- Carries four rollers round a hose pump that meters buffer at up to 300 rpm; torque peaks at 0.32 N·m.
- Datum: motor's axis, z = 0 at the panel the pump stands on.
- Shaft: 5 mm with a flat 2 mm from its axis, ending at z 18.8.
- Round track: radius 20 mm, floor z 4, lid z 20. A 4 mm key hole points at the axis at z 12.
- Rollers: 10 mm across, 8.6 long, on 3 × 14 mm pins.
- Tube: 6.4 mm outside, 3.2 bore, centred at z 12, round half the track. Each roller presses it to 2.5 mm against the track.
- The flattened tube must not wander off the rollers.
- Staff lay a new tube in from the lid's side, with the rotor in place.
- 1,500 a year.

Pinch decides the geometry: 20 − 2.5 − 5 puts the pins at 12.5 mm radius. An error there changes the squeeze directly, so bore and body are turned in one chucking from 6061-T6, and the pin holes are reamed in line through both cheeks. They are 2.98 mm and grip the pins.

The rotor is 14 mm long, from z 5 to 19, which leaves 1 mm at floor and lid. Two cheeks of 2.5 mm stand 9 mm apart, 0.2 clear of each roller end. At 36 mm across they reach 0.5 mm past the rollers and hold the tube on them.

Those cheeks would also block a new tube, so the outer one has four 12 mm scallops between the pins. The tube goes in through one, and turning the rotor draws in the rest. An M3 set screw in the 13 mm hub bears on the shaft's flat, in line with the key hole.

The model, in build123d:

```python
"""Pump rotor, on the motor's axis. Here z = 0 is its inner end, which stands at z 5 from the panel; z points to the lid."""

from collections import namedtuple
from build123d import *

UP = (0, 0, 1)
FRONT = (0, -1, 0)
ON, UNDER = (Align.CENTER, Align.CENTER, Align.MIN), (Align.CENTER, Align.CENTER, Align.MAX)
PITCH = {3: 0.5, 4: 0.7, 6.35: 0.907}  # 6.35 is 1/4-28 UNF, the thread of laboratory fluid fittings
TAP_DRILL = {3: 2.5, 4: 3.3, 6.35: 5.5}
SINK_D = 6.8  # for ISO 10642 M3
LEAD_IN = 0.4
MOTOR_SHAFT = 5
TRACK_R = 20
ROTOR_D, ROTOR_L, ROTOR_HUB, ROTOR_GAP = 36, 14, 13, 9  # the cheeks reach past the rollers and keep the flattened tube on them
SCALLOP_D, SCALLOP_R = 12, 18  # in the outer cheek: the tube is laid in through one, and a turn of the rotor draws the rest in
ROLLER_D, ROLLER_PIN, ROLLER_ANGLES, PINCH = 10, 3, (45, 135, 225, 315), 2.5  # the tube's two walls, 3.2 together, are pressed to the pinch
ROLLER_R = TRACK_R - PINCH - ROLLER_D / 2


def place(point, way=UP, x=None):
    return Location(Plane(origin=point, x_dir=x, z_dir=way))


def rod(d, z0, z1, mode=Mode.ADD):
    with Locations((0, 0, z0)):
        Cylinder(d / 2, z1 - z0, align=ON, mode=mode)


def outline(plane, points, radius=0):
    """A closed outline with rounded corners: one radius, or one for each corner."""
    radii = radius if isinstance(radius, (list, tuple)) else [radius] * len(points)
    with BuildSketch(plane) as sketch:
        with BuildLine():
            Polyline(*points, close=True)
        make_face()
        for point, r in zip(points, radii):
            if r:
                fillet(sketch.vertices().sort_by_distance((*point, 0))[0], r)
    return sketch.sketch


def turned(points, radius=0):
    """Revolves an outline of (r, z) about Z."""
    revolve(outline(Plane.XZ, points, radius), Axis.Z)


Holes = namedtuple("Holes", "points way d depth kind through bore", defaults=("drill", False, None))


def drill(groups):
    for holes in groups:
        with Locations(*[place(p, holes.way) for p in holes.points]):
            if holes.depth:
                rod(holes.d, -holes.depth, 0, Mode.SUBTRACT)
            if holes.kind == "tap" and not holes.through:
                rod(TAP_DRILL[holes.d], -holes.depth - 3 * PITCH[holes.d], 0, Mode.SUBTRACT)
            if holes.kind in ("ream", "mouth"):
                Cone(holes.d / 2, holes.d / 2 + LEAD_IN, LEAD_IN, align=UNDER, mode=Mode.SUBTRACT)
            if holes.kind == "sunk":
                Cone(holes.d / 2, SINK_D / 2, (SINK_D - holes.d) / 2, align=UNDER, mode=Mode.SUBTRACT)
            if holes.bore:
                rod(holes.bore[0], -holes.bore[1], 0, Mode.SUBTRACT)


ROLLERS = [tuple(Vector(ROLLER_R, 0).rotate(Axis.Z, angle))[:2] for angle in ROLLER_ANGLES]
ROTOR_CHEEK, ROTOR_BORE = (ROTOR_L - ROTOR_GAP) / 2, MOTOR_SHAFT + 0.02
ROTOR_PIN_HOLES = [Holes([(x, y, ROTOR_L) for x, y in ROLLERS], UP, ROLLER_PIN - 0.02, ROTOR_L, "ream", True)]
SCALLOPS = [tuple(Vector(SCALLOP_R, 0).rotate(Axis.Z, angle + 45))[:2] for angle in ROLLER_ANGLES]
ROTOR_SET_HOLE = [Holes([(0, -ROTOR_HUB / 2, ROTOR_L / 2)], FRONT, 3, ROTOR_HUB / 2 - 1, "tap", True)]

bore, hub, rim = ROTOR_BORE / 2, ROTOR_HUB / 2, ROTOR_D / 2
with BuildPart() as rotor:
    turned([(bore, 0), (rim, 0), (rim, ROTOR_CHEEK), (hub, ROTOR_CHEEK), (hub, ROTOR_L - ROTOR_CHEEK), (rim, ROTOR_L - ROTOR_CHEEK), (rim, ROTOR_L), (bore, ROTOR_L)])
    with Locations(*SCALLOPS):
        rod(SCALLOP_D, ROTOR_L - ROTOR_CHEEK, ROTOR_L, Mode.SUBTRACT)
    drill(ROTOR_PIN_HOLES + ROTOR_SET_HOLE)

result = rotor.part
```
